Each drive wheel of an indoor robot swings on an arm. A rubber buffer above the arm ends its upward travel, and this part holds that buffer down from the deck.

- Deck: 4 mm plate with a 6.6 mm hole; an M6 x 16 screw comes through it from above.
- Buffer: 20 mm across and 10 mm thick, with an M6 x 15 stud on its back. Its working face must lie 80 mm below the deck's underside, in line with the deck's hole.
- Load: up to 450 N upward through the buffer when a wheel hits a bump.
- Dry, indoors. 240 a year.

Take the 10 mm buffer from the 80 mm and the post is 70 mm long. It is 20 mm across, the same as the buffer, so nearly all of the rubber's back is supported. Strength doesn't decide the diameter: 450 N on the section left round the thread, about 286 mm², is 1.6 MPa.

Aluminium bar of that size needs only facing, chamfering, drilling and tapping on the lathe. Both ends have the same M6 thread, 17 mm deep. That takes the buffer's 15 mm stud and the 12 mm of screw that comes through the deck, so the post can go in either way up. The 0.5 mm chamfers take the sharp edge off both ends.

The part in build123d (millimetres):

```python
"""Stop post."""

from build123d import *

BUFFER_D = 20
STOP_POST_L = 70
STOP_POST_THREAD = 17
LEAD_IN = 0.5
PITCH = {3: 0.5, 4: 0.7, 5: 0.8, 6: 1, 8: 1.25, 10: 1.5}
TAP_DRILL = {3: 2.5, 4: 3.3, 5: 4.2, 6: 5, 8: 6.8, 10: 8.5}
LOW = (Align.CENTER, Align.CENTER, Align.MIN)
HIGH = (Align.CENTER, Align.CENTER, Align.MAX)
X = Vector(1, 0, 0)
Z = Vector(0, 0, 1)


def holes(places, d, on=Plane.XY, depth=None):
    """Holes of one size on a plane: through, or so deep below it."""
    with Locations(on), Locations(*places):
        if depth:
            Cylinder(d / 2, depth, align=HIGH, mode=Mode.SUBTRACT)
        else:
            Hole(d / 2)


def tapped(places, m, on, depth):
    """Blind threads, each with its tap drill's run-out."""
    holes(places, m, on, depth)
    holes(places, TAP_DRILL[m], on, depth + 3 * PITCH[m])


def level(z, way=1):
    """A level plane at height z that looks up or down; x and y keep their names if it looks up."""
    return Plane((0, 0, z), x_dir=X, z_dir=Z * way)


with BuildPart() as post:
    Cylinder(BUFFER_D / 2, STOP_POST_L, align=LOW)
    chamfer(post.edges().filter_by(GeomType.CIRCLE), LEAD_IN)
    for end in (level(STOP_POST_L), level(0, -1)):
        tapped([(0, 0)], 6, end, STOP_POST_THREAD)

result = post.part
```
